A robot's tail turns on a 4 mm hexagonal steel shaft, carried at both ends in the pelvis. Design one part that serves at both ends and turns with the shaft. Measure outward from its inner face.

- Pelvis: a wall from 3.0 to 4.8 mm, with an 8.2 mm bore. The tail's bracket bears on the part at 5 mm.
- At one end a loose pinion, with 20° teeth on a 12 mm pitch circle, presses on the inner face with 24 N and drives the part by two dogs, opposite each other. Each is 1 mm high, from 2.7 to 4.5 mm radius, 2.4 mm wide at its foot, with flanks leaning 30°. They must ride out at about 0.25 N m when a child holds the tail.
- At the other end a spring, 7.2 mm across, presses on the inner face with 24 N.

100,000 a year, greased once.

One shape can do both jobs if the recesses for the dogs don't disturb the spring at the other end. They are only about 2.5 mm wide, and the spring's closed end coil bridges them.

The part is an 11 mm disc, 2.8 mm thick, with an 8 mm journal that runs through the pelvis wall and ends at 5 mm. The shoulder keeps 0.2 mm from the wall. The hexagonal bore is 0.08 mm tight on the shaft, so the tail has no play there.

The two recesses are 1.2 mm deep and suit dogs whose flanks lean 43° instead of 30°, with 0.03 mm to spare at their radial ends and about 0.05 mm at their flanks. With friction of about 0.2, the spring alone would let 30° dogs ride out at 24 N × 3.6 mm × tan 71° = 250 N mm. But a torque T also loads the pinion's teeth and bore with T / (6 mm × cos 20°) each, and friction at both holds the pinion back with 0.071 T. So T = 3.6 × tan 71° × (24 + 0.071 T), which gives 970 N mm.

Flanks of 30° would therefore hold on to almost four times the 0.25 N m asked. At 43°, T = 3.6 × tan 58° × (24 + 0.071 T) gives 230 N mm. The pinion's designer is asked to lean the dogs' flanks 43° too, as 30° dogs wouldn't seat in these recesses. The dogs keep their height and their 2.4 mm foot, and are then 0.5 mm wide at the tip. Each flank then carries 230 / (2 × 3.6) = 32 N, on about 1.8 mm² of face: 18 MPa.

Acetal suits this: it slides well in the wall, and it injection moulds in a plain two-part tool.

The part in CadQuery (millimetres):

```python
"""Tail collar."""

import math
import cadquery as cq

HEX_GRIP = 0.08  # the collar is pressed on its hexagon, so that the tail has no play on its shaft
TAIL_HEX = 4
COLLAR, TAIL_BEARING = (13.2, 16, 18.2), 8  # inner face, shoulder and end, from the robot's middle (the part itself starts at z = 0 with its inner face); the journal's diameter


def tail_dogs(height, grow=0):
    """Two dogs or, grown, the recesses for them. Their flanks lean 43 degrees, to ride out at about 0.25 N m in spite of friction at the pinion's teeth and bore."""
    lean = math.radians(43)
    top = height + grow
    foot = 1.2 + grow + grow / math.cos(lean)
    crest = foot - top * math.tan(lean)
    flanks = (
        cq.Workplane("YZ")
        .polyline([(-foot, 0), (foot, 0), (crest, top), (-crest, top)])
        .close()
        .extrude(6)
    )
    dog = (
        cq.Workplane("XY")
        .center((2.7 + 4.5) / 2, 0)
        .rect(4.5 - 2.7 + 2 * grow, 2.8 + 2 * grow)
        .extrude(top, taper=0.5)
        .intersect(flanks)
    )
    return dog.union(dog.rotate((0, 0, 0), (0, 0, 1), 180))


def make_tail_collar():
    """Pressed on the tail shaft, a journal in the pelvis. One takes the pinion's dogs, the other its spring."""
    shoulder, end = (level - COLLAR[0] for level in COLLAR[1:])
    bore = cq.Workplane("XY").polygon(6, 2 * (TAIL_HEX - HEX_GRIP) / math.sqrt(3)).extrude(end)
    return (
        cq.Workplane("XY")
        .circle(11 / 2)
        .extrude(shoulder)
        .union(cq.Workplane("XY").workplane(offset=shoulder).circle(TAIL_BEARING / 2).extrude(end - shoulder))
        .cut(tail_dogs(1.2, 0.03))
        .cut(bore)
    )


result = make_tail_collar()
```
